- Two of these sit on the throwaway tube of a peristaltic pump and keep the rollers from dragging it along.
- Tube: silicone, 4 mm outside. The stops stay on it for good, 105 mm apart.
- Each drops sideways into a channel in a plastic frame. The channel is 7.2 mm wide, and its roof lies 4 mm from the tube's centre. It is 3 mm long and open at the frame's outer side. At its inner end it narrows to about 5 mm for the tube, and this step takes the pull.
- The channel should grip the stop, so that the tube stays in the open frame.
- The user pushes the stops in and pulls them out by hand.
- Pull: 0.33 N m / 22.56 mm = 15 N from the rollers, plus about 2 N from the stretched tube.
- Water and ethanol, 0 to 40 °C.
- 4,000 a year.

A stop has to hold on a soft tube that stretches, so I make it of silicone too: it gives with the tube, and silicone adhesive bonds the two. It is pressed and cured in a shut mould, with a pin for the bore.

- **Bore:** 3.8 mm. It stretches over the 4 mm tube and stays in place while the adhesive cures.
- **Outside:** 8 mm. The 7.2 mm channel squeezes it by 0.8 mm, which holds the tube in the open frame. In it, about 1 mm of rim bears on the step at each side.
- **Length:** 9.5 mm. The channel takes 3 mm, and 6.5 mm stays outside the frame for the fingers. The full length is bonded, so 17 N shears the joint with 17 / (π × 4 × 9.5) = 0.14 MPa, which is low.

The outer edges are rounded by 0.5 mm. Whether the soft rim holds 17 N at the step needs a test.

CAD program (build123d, mm):

```python
"""Tube stop."""

from build123d import *

TUBE_D = 4
STOP_D = 8
STOP_L = 9.5


def turned(points):
    """A round piece from its outline of (diameter, z)."""
    with BuildPart() as piece:
        with BuildSketch(Plane.XZ):
            Polygon(*[(d / 2, z) for d, z in points], align=None)
        revolve(axis=Axis.Z)
    return piece.part


def ring(bore, d, length):
    return turned([(bore, 0), (d, 0), (d, length), (bore, length)])


with BuildPart() as stop:
    add(ring(TUBE_D - 0.2, STOP_D, STOP_L))  # stretched over the tube, and bonded with silicone adhesive
    fillet(stop.edges().filter_by(GeomType.CIRCLE).group_by(Edge.length.fget)[-1], 0.5)

result = stop.part
```
